The top module of a toy robot ends in a dark deck under a removable dome. Heights are from the module's underside.

- The tray below ends at 3.75: radius 31.5, bore radius 30. Its hub top is at 2.0, the board's top at 3.0; the board's bore is 14.4 across. Three pockets in the tray's wall, 2.7 across on radius 29.1, take the lower ends of the deck's magnets.
- An M6 thin nut (ISO 4035), 10 across flats and up to 3.2 high, rests on the hub and must not turn at 0.1 N m. Its bolt comes from below and ends at 5.5.
- Two M2 × 7 screws rise at (0, ±16) from 0.7.
- A soft ring, radii 21.8 to 26.2, lies at 3 to 5. Its twelve spikes, 3.4 across, rise on radius 24, every 30° from 0°.
- Three LEDs, 3.8 across, at (11.5, ±12.5) and (−17.5, 0).
- Twelve 2 mm contacts on radius 13.5, every 30° from 15°.
- The dome's ring sits at 6.0, bore radius 28.1. Lugs 1.3 thick reach in to 27.15 over 12° from 60, 180 and 300°, and come free after 13° anticlockwise.
- Magnets, 2.6 × 3 with a 2 × 0.8 nose, meet at radius 29.1, at 0, 120 and 240°. The dome's rise to 9.0.
- Lifting by the dome: 20 N. 20,000 a year.

Lifting by the dome decides the rim. A spigot of radius 27.9 centres the dome's ring, and three hooks in it, about 1.5 mm thick, hold the lugs over 0.7 mm of their depth. Bearing pressure is 20 / (3 × 5.8 × 0.7) = 1.6 MPa, easy for moulded ABS. Beside each hook a gap lets the lug down, and the hook's closed end stops the turn.

The room under a hook is open to the underside. Blades of the mould's core form it from there, so no slide is needed.

The dome's magnets stand into its bore, to radius 27.8. The spigot is cut back to 27.4 over their whole turn and 4° more each way, so they pass with 0.4 mm.

A hub in the middle holds the nut in a hexagon. The nut's room is 3.3 mm high: in a room of 3.1, a nut of 3.2 would hold the deck 0.1 mm off the tray. The hexagon's roof is at 5.3, which leaves 0.8 mm of plate above it. The nut pulls against the tray, so the deck only keeps it from turning. The M2 screws run into threaded inserts in two bosses. The 1.5 mm plate has holes for spikes, LEDs and contacts, and it traps the soft ring against the board. The LED holes at (11.5, ±12.5) lie 3.54 mm from the nearest contacts, which would leave 3.54 − 2 − 1.2 = 0.34 mm of plate between the holes, too thin to fill reliably. So a slot 2 mm wide joins each of these two pairs of holes; the board holds the LEDs and contacts in place.

The model, in CadQuery:

```python
"""Deck. The light module's dark top. The dome stands on its rim and locks under three hooks of its spigot; its hub cages the stack nut."""

import math
import cadquery as cq

FINE_DRAFT = 0.6  # ribs, bosses and bores
PLAY = 0.2  # between moulded pieces
SCREW_HOLE = 2.4
MODULE_R = 31.5
SEAM = 3.75
CASE_WALL = 1.5
LIP = 1
CONTACTS, CONTACT_R, CONTACT_ANGLE = 12, 13.5, 15
PAD_HOLE = 2.4
MAGNET_D = 2
MAGNET_R = 29.1
MAGNET_BOSS_D = 4.4
MAGNET_BOSS_R = 28.9
MAGNET_BODY_D, MAGNET_NOSE, MAGNET_PLAY = 2.6, 0.8, 0.1  # stepped: it goes in from inside, and only its nose passes the face
CASE_SCREWS = [(0, 16), (0, -16)]
RECESS_D = 14
RECESS_DEPTH = 0.4
CENTRE_HOLE = 6.5
NUT_AF = 10
NUT_H = 3.2  # the highest that ISO 4035 allows; the nut is shut in between the deck and the tray
BOARD_Z = 2
BOARD_T = 1
BOARD_TOP = BOARD_Z + BOARD_T
DECK_RIM, DECK_TOP, DECK_T, DECK_SPIGOT, DECK_RING_R, DECK_BOSS, DECK_WALL_R = 6, 6.5, 1.5, 9, 21, 8.5, 26
SPIKES = 12
SPIKE_R = 24
SPIKE_FOOT_D = 3.4
LEDS = [(11.5, 12.5), (11.5, -12.5), (-17.5, 0)]
LED_SLOT_W = 2  # joins the hole of each of the first two to the nearest contact's
INSERT_D, INSERT_L = 3, 3
DOME_BORE_R = 28.1
DOME_RING_T = 1.3
LUG_R, LUG_ANGLES, LUG_SPAN, DOME_UNLOCK = 27.15, (60, 180, 300), 12, 13  # the dome's bayonet: a radius, then degrees
RELIEF_R, RELIEF_OVERRUN = MAGNET_R - MAGNET_BODY_D / 2 - 2 * PLAY, 4  # the deck's spigot stands back from the dome's magnets, for their whole turn and so many degrees more


def lean(height, angle):
    return abs(height) * math.tan(math.radians(angle))


def polar(radius, angle):
    return radius * math.cos(math.radians(angle)), radius * math.sin(math.radians(angle))


CONTACT_SPOTS = [polar(CONTACT_R, CONTACT_ANGLE + k * 360 / CONTACTS) for k in range(CONTACTS)]
MAGNET_ANGLES = (0, 120, 240)
MAGNET_SPOTS = [polar(MAGNET_R, angle) for angle in MAGNET_ANGLES]
MAGNET_BOSS_SPOTS = [polar(MAGNET_BOSS_R, angle) for angle in MAGNET_ANGLES]
SPIKE_SPOTS = [polar(SPIKE_R, k * 360 / SPIKES) for k in range(SPIKES)]
CENTRE = [(0, 0)]


def cones(spots, r1, r2, z0, z1):
    """The same cone at each spot, from radius r1 at z0 to r2 at z1."""
    cone = cq.Solid.makeCone(r1, r2, abs(z1 - z0), cq.Vector(0, 0, z0), cq.Vector(0, 0, z1 - z0))
    return cq.Workplane("XY").pushPoints(spots).eachpoint(lambda spot: cone.moved(spot))


def post(spots, d, root, tip, draft=FINE_DRAFT):
    """A round boss or cored hole between two heights, d across at its tip and wider by the draft at its root."""
    return cones(spots, d / 2 + lean(tip - root, draft), d / 2, root, tip)


def hole(spots, d, z0, z1):
    """A short straight hole."""
    return cq.Workplane("XY", origin=(0, 0, z0)).pushPoints(spots).circle(d / 2).extrude(z1 - z0)


def lead_in(spots, d, z, size=0.3):
    """A chamfer at the mouth of a hole that opens down at z."""
    return cones(spots, d / 2 + size, d / 2 - size, z, z + 2 * size)


def sector_block(start, end, inner, outer, z0, z1):
    """A piece of a ring between two angles, two radii and two heights."""
    return (
        cq.Workplane("XZ")
        .polyline([(inner, z0), (outer, z0), (outer, z1), (inner, z1)])
        .close()
        .revolve(end - start, (0, 0, 0), (0, 1, 0))
        .rotate((0, 0, 0), (0, 0, 1), start)
    )


def nut_pocket(floor, mouth):
    """A hexagon with sharp corners that widens from its floor down to its mouth."""
    flats = NUT_AF + 0.1
    corners = 1 / math.cos(math.radians(30))  # width over corners to width over flats
    return (
        cq.Workplane("XY", origin=(0, 0, mouth))
        .polygon(6, (flats + 2 * lean(floor - mouth, FINE_DRAFT)) * corners)
        .workplane(offset=floor - mouth)
        .polygon(6, flats * corners)
        .loft(ruled=True)
    )


def lip(seam):
    """The corners of the spigot that enters the lower case, from inside to outside."""
    outer, foot = MODULE_R - CASE_WALL - 0.1, seam - SEAM + BOARD_TOP
    return [(outer - LIP, foot), (outer - PLAY, foot), (outer, foot + PLAY), (outer, seam), (MODULE_R, seam)]


def hook_window(angle):
    """The room of a lug under its hook, whose closed end stops it; open to the underside for the mould."""
    return sector_block(angle - 0.1, angle + LUG_SPAN + 0.5, LUG_R - 0.15, DOME_BORE_R - 0.1, DECK_TOP - DECK_T - 0.1, DECK_RIM + DOME_RING_T + 0.15)


outer, under = DOME_BORE_R - PLAY, DECK_TOP - DECK_T
spigot = [(outer, DECK_RIM), (outer - 0.1, DECK_SPIGOT), (DECK_WALL_R + 0.1, DECK_SPIGOT), (DECK_WALL_R, DECK_TOP)]
groove = [(DECK_RING_R + 0.4, DECK_TOP), (DECK_RING_R, DECK_TOP - 0.3), (DECK_RING_R - 0.4, DECK_TOP)]
profile = [*lip(SEAM), (MODULE_R - 0.05, DECK_RIM), *spigot, *groove, (0, DECK_TOP), (0, under), (lip(SEAM)[0][0] - 0.05, under)]

deck = cq.Workplane("XZ").polyline(profile).close().revolve(360, (0, 0, 0), (0, 1, 0))
# the spigot's top edges, outer and inner
deck = deck.edges(">Z").edges(cq.selectors.RadiusNthSelector(-1)).fillet(0.6)
deck = deck.edges(">Z").edges(cq.selectors.RadiusNthSelector(0)).fillet(0.4)

deck = deck.union(post(MAGNET_BOSS_SPOTS, MAGNET_BOSS_D, under + 0.5, SEAM))
for angle in LUG_ANGLES:
    deck = deck.cut(sector_block(angle + LUG_SPAN + 0.5, angle + LUG_SPAN + DOME_UNLOCK + 0.1, LUG_R - 0.15, DOME_BORE_R, DECK_RIM, DECK_SPIGOT))
    deck = deck.cut(hook_window(angle))
for angle in MAGNET_ANGLES:
    deck = deck.cut(sector_block(angle - RELIEF_OVERRUN, angle + DOME_UNLOCK + RELIEF_OVERRUN, RELIEF_R, DOME_BORE_R, DECK_RIM, DECK_SPIGOT))

# case screws
deck = (
    deck.union(post(CASE_SCREWS, INSERT_D + 2, under, BOARD_TOP))
    .union(post(CASE_SCREWS, INSERT_D + 2, DECK_TOP, DECK_BOSS))
    .cut(hole(CASE_SCREWS, SCREW_HOLE, BOARD_TOP, DECK_BOSS))
    .cut(hole(CASE_SCREWS, INSERT_D - 0.06, DECK_BOSS - INSERT_L, DECK_BOSS))
)

# hub
deck = (
    deck.union(post(CENTRE, RECESS_D, under, BOARD_Z))
    .cut(nut_pocket(BOARD_Z + NUT_H + 0.1, BOARD_Z))
    .cut(lead_in(CENTRE, NUT_AF + 0.3, BOARD_Z))
    .cut(post(CENTRE, RECESS_D, DECK_TOP, DECK_TOP - RECESS_DEPTH, 5))
    .cut(hole(CENTRE, CENTRE_HOLE, under, DECK_TOP))
)

# contacts, spikes and LEDs
deck = (
    deck.cut(hole(CONTACT_SPOTS, PAD_HOLE, under, DECK_TOP))
    .cut(lead_in(CONTACT_SPOTS, PAD_HOLE, under, 0.4))
    .cut(hole(SPIKE_SPOTS, SPIKE_FOOT_D + PLAY, under, DECK_TOP))
    .cut(hole(LEDS, 4, under, DECK_TOP))
)
for led, contact in zip(LEDS, (CONTACT_SPOTS[1], CONTACT_SPOTS[-2])):  # the plate between these holes would be too thin to fill
    along = cq.Plane(origin=(*led, under), xDir=(contact[0] - led[0], contact[1] - led[1], 0), normal=(0, 0, 1))
    deck = deck.cut(cq.Workplane(along).box(math.dist(led, contact), LED_SLOT_W, DECK_T, centered=(False, True, False)))

# three stepped pockets that open at the back; the lip at the face takes the magnets' pull
shoulder = DECK_RIM - MAGNET_NOSE
deck = deck.cut(hole(MAGNET_SPOTS, MAGNET_D + MAGNET_PLAY, DECK_RIM, shoulder))
deck = deck.cut(post(MAGNET_SPOTS, MAGNET_BODY_D + MAGNET_PLAY, BOARD_TOP, shoulder))

result = deck
```
